- Purpose: closes the finished coil of a switch-mode pulse transformer, holds its last turns and protects their enamel from chafing.
- Datum: coil axis, at mid-length.
- Lies on the coil, which is an upright oval 30.2 mm wide. Its top is 15.1 mm above the axis and its underside 18.4 mm below, because sleeved wires run back along the underside of the layers.
- Ends against two flanges, 16.4 mm each way from mid-length. No turns may show.
- Ferrite legs stand 18.1 mm to each side of the axis; the circuit board lies 24.4 mm below it.
- It isn't counted as safety insulation.
- Sees up to 100 °C, then one dip in varnish and a bake.
- 50,000 a year, put on while the coil is still on its winding spindle.

Adhesive polyester tape suits the 100 °C and needs no tool, since it goes on with the spindle that wound the coil. Three turns build up 0.2 mm. This layer has only chafing to resist, so I add no more.

The wrap follows the coil's oval as a closed ring and fills the full 32.8 mm between the flanges, covering every turn. The turns lap in three bands, 2.4, 7 and 3 mm wide, where the build is 0.1 mm thicker.

Over the laps the wrap is 30.8 mm wide, which leaves 2.7 mm to the ferrite on each side. Its lowest point is 18.7 mm below the axis, 5.7 mm above the board. The adhesive holds the end of the tape until the varnish locks it.

CAD program (OpenSCAD, mm):

```openscad
// Outer wrap.

$fn = 192;

TUBE_D = 19.2;
FLANGE_IN = 16.4;
PRIMARY_WIRE_D = 1;
WIRE_D = 0.8;
TAPE = 0.2;
SLACK = 0.1;
LAYER = WIRE_D + SLACK;
PRIMARY_LAYER = PRIMARY_WIRE_D + SLACK;
SECONDARY_R = TUBE_D / 2;
PRIMARY_R = SECONDARY_R + LAYER + TAPE;
OUTER_SECONDARY_R = PRIMARY_R + 2 * PRIMARY_LAYER + TAPE;
AUXILIARY_R = OUTER_SECONDARY_R + LAYER + TAPE;
SLEEVE_D = 1;
BELLY = SLEEVE_D + SLACK;  // what is wound over a sleeve hangs so much lower; drawn as an even oval
AUXILIARY_BELLY = 2 * BELLY;
WRAP_BELLY = AUXILIARY_BELLY + BELLY;  // the auxiliary's own sleeves add one more
LAP_T = 0.1;
LAPS = [[-FLANGE_IN, -14], [-8, -1], [11, 14]];
eps = 0.05;  // laps sink this far into the tape below

// An upright slot, its upper arc centred on the origin.
module oval(radius, belly) {
    hull() {
        circle(radius);
        translate([0, -belly]) circle(radius);
    }
}

// A ring of even thickness about X; a belly lets its lower half down.
module band(radius, thickness, belly = 0, span = [-FLANGE_IN, FLANGE_IN]) {
    translate([span[0], 0, 0])
        rotate([90, 0, 90])
            linear_extrude(height = span[1] - span[0])
                difference() {
                    oval(radius + thickness, belly);
                    oval(radius, belly);
                }
}

union() {
    // Three turns of tape over the winding and its sleeves.
    band(AUXILIARY_R + LAYER, TAPE, WRAP_BELLY);
    for (lap = LAPS)
        band(AUXILIARY_R + LAYER + TAPE - eps, LAP_T + eps, WRAP_BELLY, lap);
}
```
